Fixtures and a reference sphere are screwed to the granite table of a measuring machine. Stone can't hold a thread that is used every day, so each clamping point needs one of its own.

- Thread: M10, entered from above, for screws that reach up to 20 mm in.
- Pull: 10 kN straight up.
- Granite: 380 mm thick, top face lapped. A hole can be bored to suit.
- Nothing may stand above the table's face, even after years of use.
- The table is wiped with damp cleaner.
- 40 in each table, 800 a year.

At 800 a year this is bar work: turned, tapped and parted from stainless 303, which machines freely and doesn't rust under a damp cloth.

It is bonded into the stone with epoxy, so the outside has to carry the pull. At 20 mm diameter and 35 mm length, 10 kN asks 10,000 / (π x 20 x 35) = 4.5 MPa of the glue, which a structural epoxy bears. The outside is a plain cylinder with 0.5 mm chamfers at both ends, the lower one to lead it into its hole.

The M10 thread is 20 mm deep, twice its diameter. Below it lies the tap drill's run-out, and then about 8 mm of solid floor. The hole is blind so that no epoxy can rise into the thread. The top is flat, so the insert can be set slightly below the table's face.

The model, in build123d:

```python
"""Table insert."""

from build123d import *

UP = (0, 0, 1)
INSERT_D, INSERT_L, INSERT_THREAD = 20, 35, 10  # a pull of 10 kN asks 4.5 MPa of the epoxy
PITCH = {2: 0.4, 3: 0.5, 4: 0.7, 5: 0.8, 6: 1, 8: 1.25, 10: 1.5, 12: 1.75, 20: 2.5}
POINT = 0.3  # of its diameter, the length of a drill's point
BASED = (Align.CENTER, Align.CENTER, Align.MIN)


def frame(at, z=UP, x=None):
    return Plane(at, x_dir=x, z_dir=z).location


def along(p, way, distance):
    return tuple(Vector(p) + Vector(way) * distance)


def holes(seats, way, d, depth, start=0):
    """Holes that go down from seats which look along the way."""
    with Locations(*(frame(along(seat, way, -start - depth), way) for seat in seats)):
        Cylinder(d / 2, depth, align=BASED, mode=Mode.SUBTRACT)


def blind_holes(seats, way, d, depth, start=0):
    """Holes that end in the drill's point."""
    holes(seats, way, d, depth, start)
    with Locations(*(frame(along(seat, way, -start - depth - POINT * d), way) for seat in seats)):
        Cone(0, d / 2, POINT * d, align=BASED, mode=Mode.SUBTRACT)


def thread_holes(seats, way, d, depth, start=0, pitch=None):
    """Tapped holes, with the tap drill's run-out below the thread."""
    pitch = pitch or PITCH[d]
    holes(seats, way, d, depth, start)
    blind_holes(seats, way, round(d - pitch, 1), 3 * pitch, start + depth)


def turned(profile, mode=Mode.ADD):
    """A half section of (radius, z) revolved about z; a third number is the radius of the arc that ends there."""
    with BuildSketch(Plane.XZ) as section:
        with BuildLine():
            for a, b in zip(profile, profile[1:] + profile[:1]):
                RadiusArc(a[:2], b[:2], -b[2]) if len(b) > 2 else Line(a[:2], b)
        make_face()
    revolve(section.sketch, Axis.Z, mode=mode)


INSERT_OUTSIDE = [(INSERT_D / 2 - 0.5, -INSERT_L), (INSERT_D / 2, 0.5 - INSERT_L), (INSERT_D / 2, -0.5), (INSERT_D / 2 - 0.5, 0)]


def solid_profile(outside):
    return [(0, outside[0][1]), *outside, (0, outside[-1][1])]


with BuildPart() as insert:
    turned(solid_profile(INSERT_OUTSIDE))
    thread_holes([(0, 0, 0)], UP, INSERT_THREAD, 2 * INSERT_THREAD)  # blind, so that no epoxy gets into the thread

result = insert.part
```
